- Protects the foam leading edge of a drone's right wing from grass, grit and handling.
- Datum: inner end of the protected length, on the leading edge.
- The edge is straight for 610 mm. The wing's chord falls from 291 to 204 mm along it, and the nose shape scales with it.
- A cover under the wing has its front seam 25 mm behind the leading edge at the inner end and 17 mm at the outer. The seam runs on 17 mm past the inner end and 3 mm past the outer.
- An airspeed probe's 7 mm holder leaves the nose 436 mm along.
- Glued on; the bond line is 0.15 mm.
- It must hardly disturb the air or add weight, and stand sun and rain.
- One per aircraft, 100 a year.

Foam dents at a touch, and the nose is where dents cost most lift. A hard, thin skin spreads the blow. Polycarbonate film of 0.4 mm is tough, forms over a simple block when warm, and adds only a small step to the surface. It must be a UV-stabilised grade, since plain polycarbonate turns yellow and brittle in the sun.

The guard follows the tapering nose for the full 610 mm, with 0.15 mm left inside for glue. It reaches 26 mm back above and below. Except at the rounded corners, that covers the front seam of the lower cover, by 1 mm at the inner end and 9 mm at the outer, so the air can't lift the cover's edge there. The seam's ends, 17 mm inboard of the guard and 3 mm outboard, stay bare and rely on the cover's own glue.

The rear corners have a 10 mm radius, since a square corner would peel first. A 16 mm round cut-out at the probe leaves 4.5 mm on each side of its holder, so the guard can be replaced with the probe in place. All trimming is done after forming.

The model, in CadQuery:

```python
"""Wing guard right."""

from math import radians, sqrt, tan
import cadquery as cq

EDGE = 3.2  # trailing edge
RIB_OUT = 322
# y, x, z, chord, incidence, thick
ROOT = (RIB_OUT, -3, 178.3, 293, 5.5, 1)
WING_TIP = (952, 22, 180.5, 203, 5.5, 1)
GUARD_THICK, GUARD_GAP, GUARD_CORNER, GUARD_HOLE = 0.4, 0.15, 10, 16
START, END, DEPTH = 339, 948, 26
PITOT_Y = 775


def foil_point(row, u, side):
    """The point at the fraction u of the chord on the upper (1) or lower (-1) face."""
    y, x, z, chord, incidence, thick = row
    half = 5 * (0.2969 * sqrt(u) - 0.126 * u - 0.3516 * u ** 2 + 0.2843 * u ** 3 - 0.1036 * u ** 4)  # NACA four-digit thickness
    if side > 0:
        rise, edge = 0.12 * half + 0.044 * (1 - ((u - 0.33) / (0.33 if u < 0.33 else 0.67)) ** 2), 1
    else:
        rise, edge = -0.033 * (1 - u) * sqrt(1 - max(1 - u / 0.08, 0) ** 2), 0  # flat from 8% of the chord
    return cq.Vector(x + u * chord, y, z + chord * (rise * thick - u * tan(radians(incidence))) + edge * u * EDGE)


def row_at(y):
    t = (y - ROOT[0]) / (WING_TIP[0] - ROOT[0])
    return tuple(p + (q - p) * t for p, q in zip(ROOT, WING_TIP))


def foil_wire(points):
    return cq.Wire.assembleEdges([
        cq.Edge.makeSpline(points, parameters=list(range(len(points)))),
        cq.Edge.makeLine(points[-1], points[0]),
    ])


# x along the leading edge, z forward
start, end, pitot = (foil_point(row_at(y), 0, 1) for y in (START, END, PITOT_Y))
way = (end - start).normalized()
guard_place = cq.Location(cq.Plane(start, way, cq.Vector(-way.y, way.x, 0).normalized()))
guard_length = (end - start).Length
pitot_on_guard = (pitot - start).Length


def guard_nose(grow):
    """The leading edge, grown by that much, in the guard's frame."""
    sections = []
    for row in (row_at(START - 25), row_at(END + 25)):

        def at(k):
            return foil_point(row, (DEPTH + 7) / row[3] * (k / 10) ** 2, 1 if k < 0 else -1)

        points = [
            at(k) + cq.Vector(0, 1, 0).cross(at(k - 0.01) - at(k + 0.01)).normalized() * -grow
            for k in range(-10, 11)
        ]
        sections.append(foil_wire(points))
    nose = cq.Solid.makeLoft(sections, True)
    return cq.Workplane(obj=nose.moved(guard_place.inverse))


outline = (
    cq.Workplane("XZ")
    .center(guard_length / 2, 0)
    .rect(guard_length, 2 * DEPTH)
    .extrude(40, both=True)
    .edges("|Y")
    .fillet(GUARD_CORNER)
)
pitot_hole = (
    cq.Workplane("XZ")
    .center(pitot_on_guard, 0)
    .circle(GUARD_HOLE / 2)
    .extrude(30, both=True)
)

result = (
    guard_nose(GUARD_GAP + GUARD_THICK)
    .intersect(outline)
    .cut(guard_nose(GUARD_GAP))
    .cut(pitot_hole)
)
```
